Inside a towed body's skin (inner radius 246 mm), this frame member takes up to 14 kN of upward pull from two tow cheeks, in sea water; 15 are needed a year. From the hull axis, z up, it is welded to a 6 mm crown strap (±15.5°, inner radius 239.8), two 6 mm bilge straps (±9.6° about 33° from the keel, outer radius 245.8), the cheeks (10 mm thick, 20.2 apart, lapping it above z = 216) and two 80 × 40 × 6 rolled angles with corners at y = ±110, z = −112, long legs down, short legs outward. A sled 320 wide, from z = −110 to its lips' tops at −50, slides through and must be guided and held down, its load within radius 193 and, below z = −28, within y = ±150, while water passes at the keel, air near the crown, and a long key at twelve places on a 440 circle, from 15° in 30° steps.

The pull must spread round the hull while the middle stays open, so this is a closed ring, laser cut from 15 mm 316 plate. It runs from radius 196 to 245.8. Under each cheek slot 20 mm of depth remains; half the pull on each side gives 7,000 / (20 × 15) = 23 MPa in shear. Bending needs a load test.

Notches place the straps and cheeks for welding with 0.3 mm play. The angles' short legs rest on ledges at z = −118, and their long legs hang in 7.35 mm slots that reach 83.05 mm down from z = −112. A rolled leg may come 2 mm deeper and 0.75 mm thicker than its 80 × 6, and a short leg rolled 0.75 mm thin lets the angle sit as much lower. Slots with 0.3 mm play round the plain size would be 0.15 mm too narrow and 2.45 mm too shallow; these leave that play round the largest leg. Beside a leg rolled thin up to 1.8 mm stays open, and its fillet weld is made larger by the gap. The ledge corners are cut off by 8 mm to clear the rolled root radius. The narrowest section is the 12 mm between an angle's slot and the bilge notch. Slots for the plain size would leave 15, so it is about a third weaker in bending, and the load test must cover it.

Side walls leave the sled 1.5 mm each side, and two noses reach in over its lips to hold them down. Twelve 16 mm holes pass key and air, and a 12 mm radius notch drains the keel.

The part in CadQuery (millimetres):

```python
"""Tow ring, drawn flat about the hull's axis: x here is the hull's y, y is its z (up), and the plate's thickness runs along the hull.

"Clock" angles run round the axis from the crown.
"""

import math
import cadquery as cq

HULL_R = 250
SKIN = 4  # painted 5052 sheet
SKIN_R = HULL_R - SKIN
FRAME_R = SKIN_R - 0.2  # room for the paint
BILGE = 147  # clock of the seam between side and belly panels
SCREW_CLOCK = 3.2  # skin screws stand so far to each side of a seam
FLANGE_PCD = 440
FLANGE_SCREWS = 12
FLANGE_CLOCKS = [360 / FLANGE_SCREWS * (k + 0.5) for k in range(FLANGE_SCREWS)]
LIMBER_D = 16  # air passes all rings and flanges at the crown or beside the spine
KEEL_NOTCH_R = 12  # and water passes under them, along the skin
RING_BORE_R = 196
TOW_RING_T = 15
STRAP_T, CROWN_HALF = 6, 15.5  # half the crown strap's width, in degrees
STRAP_R = FRAME_R - STRAP_T
FACET = 2 * SCREW_CLOCK
NOTCH_PLAY = 0.3
CHEEK_T = 10
CHEEK_LAP = 216
ANGLE_DEEP = 80
ANGLE_T = 6
OVER_DEEP, OVER_T = 2, 0.75  # a rolled leg may come so much deeper and thicker
ANGLE_Y = 110
ROOT_RELIEF = 8  # the corner of each ledge is cut off, clear of the rolled angle's root radius of 7
DECK_Z = -110
DECK_HALF = 160
SLIDE_T = 2
ANGLE_Z = DECK_Z - SLIDE_T
LIP_H = 60
SLED_PLAY, HOLD_LAP, HOLD_H = 1.5, 7, 20  # every ring guides the lips and holds them down
LUG_T = 20
LUG_PLAY = 0.1


def sin(degrees):
    return math.sin(math.radians(degrees))


def cos(degrees):
    return math.cos(math.radians(degrees))


def tan(degrees):
    return math.tan(math.radians(degrees))


def arc_degrees(length, radius):
    return math.degrees(length / radius)


def clock_yz(radius, clock):
    return (-radius * sin(clock), radius * cos(clock))


def sector(inner, outer, first, last):
    """Part of a ring between two clock angles."""
    middle = (first + last) / 2
    return (
        cq.Workplane("XY")
        .moveTo(*clock_yz(inner, first))
        .threePointArc(clock_yz(inner, middle), clock_yz(inner, last))
        .lineTo(*clock_yz(outer, last))
        .threePointArc(clock_yz(outer, middle), clock_yz(outer, first))
        .close()
    )


FLANGE_HOLES = [clock_yz(FLANGE_PCD / 2, clock) for clock in FLANGE_CLOCKS]
CHEEK_Y = LUG_T / 2 + LUG_PLAY
FACET_CLOCKS = [FACET * (k - 1.5) for k in range(4)]  # a bilge strap's edges and bends
FACET_R = FRAME_R - STRAP_T / cos(FACET / 2)  # and its inner corners
LEDGE_Y, LEDGE_Z = ANGLE_Y + ANGLE_T, ANGLE_Z - ANGLE_T
WAY_Y, HOLD_Y, HOLD_Z = DECK_HALF + SLED_PLAY, DECK_HALF - HOLD_LAP, DECK_Z + LIP_H + SLED_PLAY
SLED_WAY = [(LEDGE_Y, -HULL_R), (LEDGE_Y, LEDGE_Z - ROOT_RELIEF), (LEDGE_Y + ROOT_RELIEF, LEDGE_Z), (WAY_Y, LEDGE_Z), (WAY_Y, HOLD_Z),
            (HOLD_Y, HOLD_Z), (HOLD_Y, HOLD_Z + HOLD_H), (HULL_R, HOLD_Z + HOLD_H), (HULL_R, -HULL_R)]


def bilge_notch(clock):
    first, *bends, last = [clock + at for at in FACET_CLOCKS]
    play = arc_degrees(NOTCH_PLAY + STRAP_T / 2 * tan(FACET / 2), FACET_R)
    first, last = first - play, last + play
    return [clock_yz(FACET_R, at) for at in (first, *bends, last)] + [clock_yz(2 * HULL_R, at) for at in (last, first)]


def ring_opening(sill):
    """The deck rails nest on two ledges, their deep legs in slots; the sled's lips run under two noses."""
    opening = cq.Workplane("XY").circle(RING_BORE_R).extrude(TOW_RING_T)
    for way in (-1, 1):
        opening = opening.cut(
            cq.Workplane("XY").polyline([(way * y, z) for y, z in SLED_WAY]).close().extrude(TOW_RING_T)
        )
    opening = opening.cut(
        cq.Workplane("XY").center(0, sill - HULL_R / 2).rect(2 * LEDGE_Y, HULL_R).extrude(TOW_RING_T)
    )
    # The slots take the largest long leg, and let it sit lower under a short leg rolled thin.
    slot_deep = ANGLE_DEEP + OVER_DEEP + OVER_T + NOTCH_PLAY
    return opening.union(
        cq.Workplane("XY")
        .pushPoints([(way * (ANGLE_Y + (ANGLE_T + OVER_T) / 2), ANGLE_Z - slot_deep / 2) for way in (-1, 1)])
        .rect(ANGLE_T + OVER_T + 2 * NOTCH_PLAY, slot_deep)
        .extrude(TOW_RING_T)
    )


notch = CROWN_HALF + arc_degrees(NOTCH_PLAY, STRAP_R)
ring = (
    cq.Workplane("XY")
    .circle(FRAME_R)
    .extrude(TOW_RING_T)
    .cut(ring_opening(KEEL_NOTCH_R - RING_BORE_R))  # the ring keeps its depth over the keel notch
    .cut(sector(STRAP_R, HULL_R, -notch, notch).extrude(TOW_RING_T))
)
for way in (-1, 1):
    ring = ring.cut(cq.Workplane("XY").polyline(bilge_notch(way * BILGE)).close().extrude(TOW_RING_T))
ring = (
    ring
    .cut(cq.Workplane("XY").pushPoints(FLANGE_HOLES).circle(LIMBER_D / 2).extrude(TOW_RING_T))
    .cut(cq.Workplane("XY").center(0, -FRAME_R).circle(KEEL_NOTCH_R).extrude(TOW_RING_T))
    .cut(
        cq.Workplane("XY")
        .pushPoints([(way * (CHEEK_Y + CHEEK_T / 2), CHEEK_LAP + HULL_R / 2) for way in (-1, 1)])
        .rect(CHEEK_T + 2 * NOTCH_PLAY, HULL_R)
        .extrude(TOW_RING_T)
    )
)

result = ring
```
